A sheet lifter hangs from a bridge that stands on its main beam. This is the upright at each end of the bridge. Heights are from the beam's top face, lengths from the beam's middle.

- Foot: on the beam's top face, 80 mm wide, centred 270 mm from the middle. The beam is a square tube of 80 × 80 × 4 with corners of 6 mm radius. It is a vacuum tank, and its wall must stay whole.
- Head: joins a level square tube of 80 mm outside, centred at 310 mm. That tube's end is cut at 45°, from 310 mm out at its top face to 230 mm out at its underside.
- The outer face, at 310 mm, also stops a sleeve that slides along the beam. The sleeve's upper wall, 3.9 mm thick, lies on the beam's top face.
- A pump box between the uprights reaches 190 mm from the middle, fittings included.
- Load: 4.5 kN of pull, with up to 1.6 kN m of bending at the foot.
- Indoors, in an oily workshop.
- 400 a year.

Bending at the foot settles the section. Square tube of 80 × 80 × 4 in S235 has a modulus of about 28 cm³, so 1.6 kN m gives 57 N/mm² and the pull adds 4. That is about a quarter of the yield stress.

The same outside size as the level tube lets both meet in a plain mitre, wall on wall, with no end plate. The post is sawn square at the foot and at 45° at the head, 350 mm on its long side and 270 mm on its short side. The long side faces outward.

The square foot stands on the beam and is welded all round, so the tank needs no opening. Its front and back take fillets. Its two side walls stand over the beam's rounded edges, where the gap opens to 6 mm at the outside, so there the weld must fill the groove. The sliding sleeve needs no stop of its own: its low upper wall meets the weld at the foot of the outer face, about 5 mm short of the face with a fillet of 5 mm leg. That costs it a little travel and nothing else. Sawing and welding need no special tool.

The model, in build123d:

```python
"""Bridge post. Square at the foot, mitred at the head; the long side is +y, which faces outward.
The origin is the middle of the foot, 270 mm from the beam's middle."""

from build123d import *

BEAM = 80
BEAM_WALL = 4
BEAM_R = 6
BRIDGE_H = 350


def tube_section(plane, width, height, wall, radius):
    with BuildSketch(plane) as section:
        RectangleRounded(width, height, radius)
        RectangleRounded(width - 2 * wall, height - 2 * wall, radius - wall, mode=Mode.SUBTRACT)
    return section.sketch


with BuildPart() as post:
    extrude(tube_section(Plane.XY, BEAM, BEAM, BEAM_WALL, BEAM_R), BRIDGE_H + BEAM_WALL)
    split(bisect_by=Plane((0, 0, BRIDGE_H - BEAM / 2), z_dir=(0, -1, 1)), keep=Keep.BOTTOM)

result = post.part
```
